A robot's first wrist joint sits in this housing at the end of a forearm tube; 3,000 a year, indoors, splash-proof, with up to 50 N m about the joint. Measured from where the joint axis crosses the tube's centreline, the tube ends 47.5 mm away, with a 69.6 mm bore 23 mm deep and a notch for a 2 mm pin 1.25 mm from its end, square to the joint axis. Along the joint axis lie a 65 mm bearing from −42 to −32 mm, held by an M68 x 0.75 ring from below, and a 68 mm gear ring from −8.5 to −2 mm with twelve M3 screws from 15° and a 2.5 mm dowel at 210° on a 61 mm circle, coaxial within 0.02 mm; the motor's 68 mm front plate and flange follow in the same seat up to 3.5 mm, and a 67 mm circuit board sits at 44 mm, inside the cap. The cap's edge rises 15° toward the tube, crosses the axis at 29.2 mm and rests on a gasket squeezed to 2 mm; wires must pass from tube to board. From below, the next link's 70 mm neck turns in the barrel's mouth, reaching up to −47 mm.

Two hollows meet at right angles here, and the one toward the tube is wider inside than at its throat. I cast it in A356 by gravity round a sand core, then turn the bearing and gear seats in one chucking to keep them coaxial. The barrel is 77 mm across with a 70 mm bore round the motor, leaving a 3.5 mm wall. The port ends in a spigot 69.52 mm across and 22 mm long, bonded into the tube with a 0.04 mm glue line. Its bond area is about 4,800 mm². The joint's 50 N m bends the bond, as its axis stands square to the tube, and shears the glue at 0.6 MPa at most; the same moment as twist would give only 0.3 MPa. A 2 mm hole in the spigot takes the pin. The wires enter the barrel only above 5 mm on the joint axis; below that the wall runs on, so the gear's seat stays an unbroken ring. The top is cut at 15° for the cap.

CAD program (build123d, mm):

```python
"""Forearm housing. Housing of J4: the port ends in a spigot for the forearm tube."""

import math
from functools import cache
from build123d import *

SHOULDER_OFFSET = 140.5
WRIST_OFFSET = 102.5
FINE = 0.003
BOND = 0.04  # glue line between machined faces
EDGE = 0.3
ROTOR_SHIM = 0.2
BRAKE_SHIM = 0.4
LINING, LINING_FRICTION = 0.5, 0.4  # on both faces of a brake star, each with its film of glue
CODE_RING, CODE_GAP = 1, 0.5  # an encoder ring's thickness, and the air between it and its sensor
SEAM_GAP = 0.5  # between a housing and the neck that turns against it
GASKET_GAP = 2
CORD_GROOVE = (0.9, 1.9, 1.2)
SEAL_NOSE = (2, 4)  # the O-ring rides on a nose, so much inside the flange's pilot and so long, and passes the neck's screw holes untouched
BOARD = 1.6
BEND = 3.4  # a lead's bend radius in diameters
PITCH = {2: 0.4, 2.5: 0.45, 3: 0.5, 4: 0.7, 5: 0.8, 6: 1, 8: 1.25}
LOW, HIGH = (Align.CENTER, Align.CENTER, Align.MIN), (Align.CENTER, Align.CENTER, Align.MAX)
ALONG_X = Rot(0, 90, 0)


class Sizes:
    """A list of named sizes."""

    def __init__(self, **sizes):
        vars(self).update(sizes)


def polar(r, angle, z=0):
    return (r * math.cos(math.radians(angle)), r * math.sin(math.radians(angle)), z)


def bolt_circle(r, count, start=0, z=0):
    return [polar(r, start + 360 * k / count, z) for k in range(count)]


LARGE_POWER = Sizes(sold="2-pole power connector, 7.2 mm pitch, 45 A", poles=2, pitch=7.2, pin=2.8, wide=15.7, high=8.2, deep=10, grip=5, grams=3)
LARGE_MOTOR = Sizes(sold="3-pole motor connector, 3.5 mm pitch, 30 A", poles=3, pitch=3.5, pin=1.8, wide=12, high=6, deep=9, grip=4, grams=1.5)
SMALL_POWER = Sizes(sold="2-pole power connector, 3 mm pitch, 12 A", poles=2, pitch=3, pin=1.3, wide=7, high=4.6, deep=6, grip=3, grams=0.5)
SMALL_MOTOR = Sizes(sold="3-pole motor connector, 3 mm pitch, 12 A", poles=3, pitch=3, pin=1.3, wide=10, high=4.6, deep=6, grip=3, grams=0.7)
CAN_PLUG = Sizes(sold="3-pole locking signal connector JST GH, 1.25 mm pitch, 1 A", poles=3, pitch=1.25, wide=7, high=4.25, deep=4.05, grip=2.5, grams=0.2)
BRAKE_PLUG, TOOL_PLUG, ENCODER_PLUG = (
    Sizes(sold=f"{n}-pole signal connector JST SH, 1 mm pitch, 1 A", poles=n, pitch=1, wide=n + 2, high=2.9, deep=4.25, grip=2, grams=0.1) for n in (2, 4, 6))
LARGE = Sizes(
    name="Large", joints=(1, 2, 3), rated=137, peak=207, speed=223, pitch=SHOULDER_OFFSET,
    r=59, step=1, mouth=-65.5, port_r=56.5, blend=4.5, band=9, band_r=57, lip=(57, 3.5),
    wave=(-62.5, -57, -38, -28, -36.5, -52, -58),  # height of the barrel's step, every 30 degrees from the port
    slant_z=44.2, slant=14, top=80, cap_r=(59.6, 58), cap_edge=5, cap_relief=1.2, bead=(60.8, 3), cap_wall=2.5,
    post_r=46.5, posts=4, post_start=45, post_m=3, cap_screw=8, cap_seat=77.7, cap_well=3.4,
    mark_at=62.9, mark_screw=(3, 5),
    neck_r=54.5, spigot_r=50, lap=1.5, seam_m=4, seam_screw=12, seam_n=16, seam_at=4, seam_torque=3,
    bore_r=55.4, room_r=52, window=4, cup_room=44,
    nut_r=52, nut_pitch=1, nut=6.5, relief=2, spanner=(48.5, 3, 2.5),
    cross=(35, 50, 13), roller=(42.1, 4.9), out_seal=(40, 45, 4), disc=(39.5, 3.2), nip=0.04, dish=(35, -63), shim_r=40,
    gear=32, teeth_r=40.6, spline_r=55, spline=14, cup=23.8, spline_pcr=50, spline_n=12, spline_start=0, spline_m=5, spline_screw=30,
    boss=(13, 26.5, 7), boss_pcr=20, boss_n=8, boss_m=8, boss_screw=20, washer=1.5,
    wave_web=7, wave_pcr=16.2, wave_n=6, wave_m=3, wave_screw=12, gear_dowel=(4, 30, 7), gear_dowel_at=105, tie_screw=8, ties_at=(195, 345),
    plate=3, case_flange=4, sleeve_r=45.5, lobe_r=3.6, in_seal=(20, 23.5, 4), front=(20, 26, 7), rear=(15, 21, 7), hub_wall=3, coaxial=0.025,
    stator_r=42.5, gap_r=31.5, rotor_bore=25.5, stack=23, winding=5.5, rim=2.2, shaft_bore=12,
    tube=(9, 10), tube_seat=10, tube_seal=(10, 13, 4), tail=(10, 13.5, 4), tail_lip=0.8, output_code=(10, 15.5), motor_code=(17.5, 23),
    hub_r=17.5, hub_flat=16.7, hub_flange=(23, 1.5), clip=(16.5, 1.5, 3.3), clip_gap=0.65, thrust=(24, 1), star=(23.5, 29.5, 2), star_arm=(9, 4.5),
    brake_spring=Sizes(bore=17.75, wide=5.75, strip=0.5, free=1.5, fitted=0.85, newtons=159), brake_shim_r=22.5,  # 147 to 160 N from 0.8 to 1.1
    preload_spring=Sizes(bore=19.4, wide=1.45, strip=0.5, turns=3, waves=4, free=2.9, fitted=2, newtons=178),
    pin_at=28, pin_r=2.5, pull=(1, 1.2), solenoid=(7.5, 15), nose_r=4.5, ears=(11.5, 1.5), ear_screw=5,
    support=3, plate_dowel=(3, 8), board_r=53, standoff=6, stud=8, reader=(43, 22, 30, 7), reader_m=2.5, bridge=(20, -26), gap_pad=(18, 26, 5.5),
    power=LARGE_POWER, motor=LARGE_MOTOR, power_d=5, can_d=2.5, motor_d=5, lead_r=37, lead_at=234, plug_way=(36.5, 9, 7), gallery=49.5, board_hole=12)
SMALL = Sizes(
    name="Small", joints=(4, 5, 6), rated=24, peak=34, speed=237, pitch=WRIST_OFFSET,
    r=38.5, step=0.7, mouth=-47.5, port_r=36.5, blend=5, band=7.5, band_r=37, lip=None,
    wave=(-44.5, -39.5, -30, -31, -38, -43.5, -44.5),
    slant_z=29.2, slant=15, top=55, cap_r=(38.7, 36.5), cap_edge=2, cap_relief=1.8, bead=(40, 3), cap_wall=2,
    post_r=30.5, posts=3, post_start=60, post_m=2.5, cap_screw=5, cap_seat=52.6, cap_well=2.8,
    mark_at=42.5, mark_screw=(2.5, 5),
    neck_r=35, spigot_r=32, lap=1, seam_m=3, seam_screw=10, seam_n=8, seam_at=3.2, seam_torque=1.3,
    bore_r=35, room_r=32.5, window=5, cup_room=27.5,
    nut_r=34, nut_pitch=0.75, nut=5.5, relief=1.5, spanner=(31, 2.5, 2.5),
    cross=(20, 32.5, 10), roller=(26, 3.8), out_seal=(24, 28, 3), disc=(24, 2.1), nip=0.015, dish=(19, -46), shim_r=24,
    gear=17, teeth_r=21.6, spline_r=34, spline=6.5, cup=21.4, spline_pcr=30.5, spline_n=12, spline_start=15, spline_m=3, spline_screw=18,
    boss=(7.5, 16.5, 3.5), boss_pcr=12, boss_n=6, boss_m=5, boss_screw=12, washer=1.2,
    wave_web=3.5, wave_pcr=10.25, wave_n=4, wave_m=2, wave_screw=6, gear_dowel=(2.5, 18, 5), gear_dowel_at=210, tie_screw=6, ties_at=(120, 330),
    plate=2.5, case_flange=3, sleeve_r=27.5, lobe_r=2.8, in_seal=(12.5, 15, 3), front=(12.5, 16, 4), rear=(8.5, 13, 5), hub_wall=1.9, coaxial=0.02,
    stator_r=25, gap_r=17.5, rotor_bore=13, stack=14, winding=4, rim=1.6, shaft_bore=6.6,
    tube=(5, 6), tube_seat=7, tube_seal=(6, 8, 3), tail=(6, 9, 4), tail_lip=0, output_code=(6, 10), motor_code=(11.5, 15.5),
    hub_r=11, hub_flat=10.3, hub_flange=(15.5, 1), clip=(10.5, 1, 2.4), clip_gap=0.55, thrust=(16.7, 0.6), star=(15.5, 20, 1.5), star_arm=(6, 3),
    brake_spring=Sizes(bore=11.2, wide=5.3, strip=0.3, free=1, fitted=0.55, newtons=46), brake_shim_r=15,  # 38 to 47 N from 0.5 to 0.8
    preload_spring=Sizes(bore=11.4, wide=1.45, strip=0.35, turns=2, waves=3, free=2.1, fitted=1.2, newtons=62),
    pin_at=19, pin_r=1.75, pull=(0.8, 0.8), solenoid=(5, 9.5), nose_r=3, ears=(8, 1.2), ear_screw=4,
    support=2, plate_dowel=(2.5, 6), board_r=33.5, standoff=5, stud=6, reader=(28, 13, 18, 4), reader_m=2, bridge=(14.5, -15), gap_pad=(11, 15, 4.5),
    power=SMALL_POWER, motor=SMALL_MOTOR, power_d=3, can_d=2, motor_d=2.5, lead_r=22, lead_at=240, plug_way=(22, 7.8, 5.2), gallery=31, board_hole=7)
READER_AT = 120
SIGNAL_D = 1.5
TUBE_COLLAR, SILL = (1.5, 0.8), 2.5  # a wire tube's collar, wide and thick; the bevel where the harness leaves a port
GUIDE = Sizes(r=23.3, at=235, wall=1.1, play=0.1, slit=2.2, foot=2, flange=(1.2, 1), ribs=(1.2, 8), end_play=0.3, draft=0.5)
for s in (LARGE, SMALL):  # the stack of a module, as heights on its axis
    s.shoulder = s.mouth - s.band
    s.port = s.pitch + s.shoulder
    s.neck_top = s.mouth - SEAM_GAP + s.lap  # the neck runs on under the housing's rim, so that its screws stand 1.5 diameters from its end
    s.stop_z = s.shoulder + s.seam_at - s.seam_m / 2 - 1.2  # where the flange's pilot stops in the neck
    s.seal_r, s.flange_z = s.spigot_r - SEAL_NOSE[0], s.stop_z - SEAL_NOSE[1]
    s.throat_r, s.throat_z = s.seal_r - 1, s.flange_z - 2.5  # a neck's cored throat runs straight past the O-ring's bore
    s.thread_z = s.mouth + 0.2 + s.lap
    s.groove_z = (s.flange_z + CORD_GROOVE[0], s.flange_z + sum(CORD_GROOVE[:2]))
    s.cross_z = s.mouth + s.nut
    s.disc_z = s.cross_z + s.cross[2]
    s.seat_z = s.disc_z - s.nip
    s.cup_z = s.disc_z + s.disc[1]
    s.spline_z = s.cup_z + s.cup
    s.plate_z = s.spline_z + s.spline
    s.case_z = s.plate_z + s.plate
    s.shaft_z = s.spline_z + s.wave_web
    s.front_z = s.plate_z + s.in_seal[2] + 0.5
    s.stack_z = s.front_z + s.front[2] + 1.5
    s.stack_top = s.stack_z + s.stack
    s.floor_z = s.stack_top + s.winding + 1.5
    s.rear_z = s.stack_top + 0.3 + ROTOR_SHIM
    s.hub_z = s.rear_z + s.rear[2]
    s.wall_z = s.hub_z + s.preload_spring.fitted + 1.2
    s.clip_z = s.wall_z + s.clip_gap
    s.thrust_z = s.clip_z + s.clip[1] + BRAKE_SHIM + s.brake_spring.fitted
    s.star_z = s.thrust_z + s.thrust[1] + LINING
    s.code_z = s.star_z + s.star[2] + LINING + s.hub_flange[1]
    s.tail_z = s.code_z - TUBE_COLLAR[1] - s.tail[2]
    s.shaft_end = s.tail_z - s.tail_lip - 0.5  # the tail bearing stops in the brake hub, on a step or a lip
    s.pilot_top = s.cup_z + s.boss[2] - 1
    s.tube_z = s.pilot_top - s.tube_seat
    s.way_z = s.dish[1] + 2  # where the harness leaves the output flange
    s.support_z = s.code_z + CODE_RING + CODE_GAP
    s.deck_z = s.support_z + s.support
    s.board_z = s.deck_z + s.standoff
    s.board_top = s.board_z + BOARD
    s.post = s.cap_seat - 2 - s.board_top
    s.stroke = s.star[2] + 0.5
    s.rotor_shim, s.brake_shim = (s.rear[0], s.rear[0] + 1.25, ROTOR_SHIM), (s.hub_r, s.brake_shim_r, BRAKE_SHIM)
    s.way_at = GUIDE.at if s is SMALL else s.lead_at  # where the motor's lead leaves its case
    s.lining = (s.hub_r + 0.1, s.hub_flange[0], LINING)
    s.slip = round(LINING_FRICTION * s.brake_spring.newtons * sum(s.lining[:2]) / 1000, 2)  # N m, on both linings
    # Each lead: connector, diameter, where it rises through the board, the way it heads, its run to the plug.
    s.leads = {
        "centre power": (s.power, s.power_d, (0, 0.55 * s.power_d), 90, BEND * s.power_d),
        "port power": (s.power, s.power_d, (s.gallery, s.power_d + 1), 180, BEND * s.power_d),
        "centre CAN": (CAN_PLUG, s.can_d, (-1, -s.can_d), 230, s.board_hole),
        "port CAN": (CAN_PLUG, s.can_d, (s.gallery, -s.power_d - 1), 180, s.board_hole),
        "motor": (s.motor, s.motor_d, polar(s.lead_r, s.lead_at)[:2], 0, BEND * s.motor_d),
        "encoder": (ENCODER_PLUG, SIGNAL_D, polar(s.reader[0] - 2, READER_AT)[:2], 23, 5.5),
        "brake": (BRAKE_PLUG, SIGNAL_D, (-s.pin_at, 2 * s.solenoid[0] + 0.5), 0, s.solenoid[0] + 0.5)}
FORE_SPIGOT = 22
FORE_SEAT = 34.8
FORE_THROAT = 29.5
FORE_KEY = (2, 6)
FORE_KEY_AT = 1.25
PIN_GRIP = 0.02  # a dowel's press hole is reamed so much under size


def chamfered(points):
    """A line of (r, z) points; a third number breaks that corner by so much."""
    line = []
    for k, point in enumerate(points):
        corner = Vector(*point[:2])
        if len(point) == 2:
            line.append(point)
            continue
        for other in (points[k - 1], points[(k + 1) % len(points)]):
            cut = corner + (Vector(*other[:2]) - corner).normalized() * point[2]
            line.append((cut.X, cut.Y))
    return line


def half_section(outside, inside=None):
    """The section of a round piece between two lines that both rise along z."""
    inside = inside or [(0, outside[0][1]), (0, outside[-1][1])]
    with BuildSketch(Plane.XZ) as section:
        Polygon(*chamfered([*outside, *inside[::-1]]), align=None)
    return section.sketch


def thread_depth(m, engaged):
    return math.ceil(2 * (engaged + 1.6 * PITCH[m])) / 2


@cache
def tapped(m, engaged):
    """The room of a blind tapped hole below z = 0, for a screw that goes in so far."""
    core, depth = (m - PITCH[m]) / 2, thread_depth(m, engaged)
    drilled = depth + 2 * PITCH[m]
    with BuildPart() as hole:
        revolve(half_section([(core, -drilled), (core, -depth), (m / 2, -depth), (m / 2, 0)], [(0, -drilled - 0.6 * core), (0, 0)]), Axis.Z)
    return hole.part


@cache
def reamed(d, depth):
    """The room of a reamed hole below z = 0. The gear dowel's is blind; the pin's breaks through the spigot's 5.26 mm wall."""
    with BuildPart() as hole:
        Cylinder(d / 2, depth, align=HIGH)
        Cylinder(d / 2 - 0.1, depth + 1, align=HIGH)
    return hole.part


def slant_plane(s, offset=0):
    lean = math.radians(s.slant)
    return Plane((0, 0, s.slant_z), x_dir=(math.cos(lean), 0, math.sin(lean)), z_dir=(-math.sin(lean), 0, math.cos(lean))).offset(offset)


def spline_holes(s, z=0):
    return bolt_circle(s.spline_pcr, s.spline_n, s.spline_start, z)


def gear_dowel_hole(s, z=0):
    """The dowel that lines up the screw holes of housing, circular spline, front plate and motor case."""
    return polar(s.spline_pcr, s.gear_dowel_at, z)


def fore_key(x):
    """Where a key stands on a spigot of the forearm; z points outward."""
    return Pos(x, FORE_SEAT - BOND, 0) * Rot(-90, 0, 0)


def waist(s):
    """What is taken off the barrel below its wavy step."""
    heights = s.wave[::-1] + s.wave[1:-1]

    def loop(r, levels):
        return Wire([Edge.make_spline([polar(r, 180 + 30 * k, z) for k, z in enumerate(levels)], periodic=True, parameters=list(range(13)))])

    rows = [loop(s.r + 2 * s.step, [s.mouth - 20] * 12), loop(s.r + 2 * s.step, [z + 2 * s.step for z in heights]),
            loop(s.r - 3 * s.step, [z - 3 * s.step for z in heights]), loop(s.r - 4 * s.step, [s.mouth - 15] * 12)]
    with BuildPart() as cut:
        add(Solid.make_loft(rows, ruled=True))
        Cylinder(s.r - s.step, 4 * s.r, rotation=(0, 0, 180), mode=Mode.SUBTRACT)
    return cut.part


@cache
def housing_skin(s, port, stock=0):
    """The T: barrel, blended port, wavy step and the slanted seat of the cap."""
    with BuildPart() as skin:
        with Locations((0, 0, s.mouth - stock)):
            Cylinder(s.r, s.top - s.mouth, align=LOW, rotation=(0, 0, 180))
        with BuildSketch(Plane.YZ):
            Circle(s.port_r)
        extrude(amount=port + stock)
        fillet(skin.edges().filter_by(lambda e: e.geom_type not in (GeomType.CIRCLE, GeomType.LINE)), s.blend)
        add(waist(s), mode=Mode.SUBTRACT)
        split(bisect_by=slant_plane(s, stock - GASKET_GAP), keep=Keep.BOTTOM)
    return skin.part


def housing_bore(s):
    """Ring nut thread, its relief, bearing seat, room for the cup, spline seat and motor room"""
    groove, seat_end, bearing, spline = s.cross_z - 0.6 + s.relief, s.case_z + s.case_flange, s.cross[1] + FINE, s.spline_r + FINE
    return [(s.nut_r, s.mouth), (s.nut_r, groove - s.relief), (s.nut_r + 0.2, groove - s.relief), (s.nut_r + 0.2, groove), (bearing, groove, 0.4),
            (bearing, s.disc_z), (s.cup_room, s.disc_z), (s.cup_room, s.spline_z), (spline, s.spline_z), (spline, seat_end - 1),
            (s.bore_r, seat_end + 1), (s.bore_r, s.top)]


@cache
def port_room(s, throat, start, end):
    """The cored hollow of the port. Below the cable window the barrel's wall runs on through it"""
    with BuildPart() as room:
        revolve(ALONG_X * half_section([(s.room_r, 0), (s.room_r, start - s.room_r + throat), (throat, start), (throat, end)]), Axis.X)
        revolve(Rot(0, 0, 180) * half_section([(s.r + 0.5, -2 * s.r), (s.r + 0.5, s.window, SILL)]), Axis.Z, mode=Mode.SUBTRACT)
    return room.part


def spline_engaged(s):
    return s.spline_screw - s.spline - s.plate - s.case_flange


def mouth_band(s):
    """The turned band round a large barrel's mouth, with both its edges broken."""
    r, top, waist_r = s.lip[0], s.mouth + s.lip[1], s.r - s.step
    run_out = EDGE + s.step + 0.2
    return [(r - EDGE, s.mouth), (r, s.mouth + EDGE), (r, top), (waist_r - EDGE, top), (waist_r - EDGE + run_out, top + run_out)]


@cache
def barrel_room(s):
    with BuildPart() as room:
        revolve(Rot(0, 0, 180) * half_section(housing_bore(s)), Axis.Z)
        with Locations(*spline_holes(s, s.spline_z)):
            add(tapped(s.spline_m, spline_engaged(s)))
        with Locations(gear_dowel_hole(s, s.spline_z)):
            add(reamed(s.gear_dowel[0] - PIN_GRIP, s.gear_dowel[2]))
        with Locations((0, 0, s.mouth)):  # the next link's neck turns in this recess
            Cylinder(s.neck_r + SEAM_GAP, s.lap, align=LOW, rotation=(0, 0, 180))
        if s.lip:
            revolve(Rot(0, 0, 180) * half_section([(s.r + 1, s.mouth)], mouth_band(s)), Axis.Z)
    return room.part


FORE_PORT_ROOM = (FORE_THROAT, SMALL.port - 4)


def fore_spigot(start):
    """The spigot that is bonded into an end of the forearm tube"""
    r = FORE_SEAT - BOND
    return [(r, start), (r, start + FORE_SPIGOT - 0.6), (r - 0.6, start + FORE_SPIGOT)]


with BuildPart() as housing:
    add(housing_skin(SMALL, SMALL.port))
    revolve(ALONG_X * half_section(fore_spigot(SMALL.port)), Axis.X)
    add(port_room(SMALL, *FORE_PORT_ROOM, SMALL.pitch), mode=Mode.SUBTRACT)
    add(barrel_room(SMALL), mode=Mode.SUBTRACT)
    with Locations(fore_key(SMALL.port + FORE_KEY_AT)):
        add(reamed(*FORE_KEY), mode=Mode.SUBTRACT)

result = housing.part
```
